Two circuit boards in a small rover are stacked one above the other, and four of these hold them apart at the corners. Eight are needed a year.

- Distance between the boards' facing surfaces: 20 mm.
- Each board has a 3.2 mm hole on the spacer's axis, 5 mm from two board edges.
- From below, an M3 screw reaches 6.4 mm into the spacer. From above, an M3 stud reaches in 7.2 mm.
- It must not connect the boards electrically.
- Landing shock: at most 110 N along the axis, push or pull.
- Rocket vibration must not undo the screws, which go in without threadlocker.

The spacer has to insulate, weigh little and grip its screws, and acetal does all three. It is parted from 8 mm rod, drilled and tapped. The rod's 4 mm radius stays 1 mm inside the board's edges.

The bore is 2.5 mm, the M3 core size, right through. Each end is tapped 8 mm deep, which takes the 7.2 mm stud with a little to spare. The middle 4 mm stays untapped, so neither screw can wander through and push on the other.

At a threaded end the section is π/4 × (8² − 3²) = 43 mm², so 110 N gives 2.5 MPa, far below what acetal bears. Both ends have a 0.4 mm outer chamfer. The two ends are alike, so it can't be fitted upside down.

CAD program (CadQuery, mm):

```python
"""Lower spacer."""

import cadquery as cq

LEAD_IN = 0.4
SPACER_D = 8
PILLAR_THREAD = 8
M3_CORE = 2.5
LOWER_L = 20


def tube(d, bore, length):
    return (
        cq.Workplane("XY")
        .circle(d / 2)
        .extrude(length)
        .edges("%CIRCLE")
        .chamfer(LEAD_IN)
        .faces(">Z")
        .workplane(origin=(0, 0, length))
        .hole(bore)
    )


length = LOWER_L

thread = cq.Workplane("XY").circle(3 / 2).extrude(PILLAR_THREAD)

result = (
    tube(SPACER_D, M3_CORE, length)
    .cut(thread)
    .cut(thread.translate((0, 0, length - PILLAR_THREAD)))
)
```
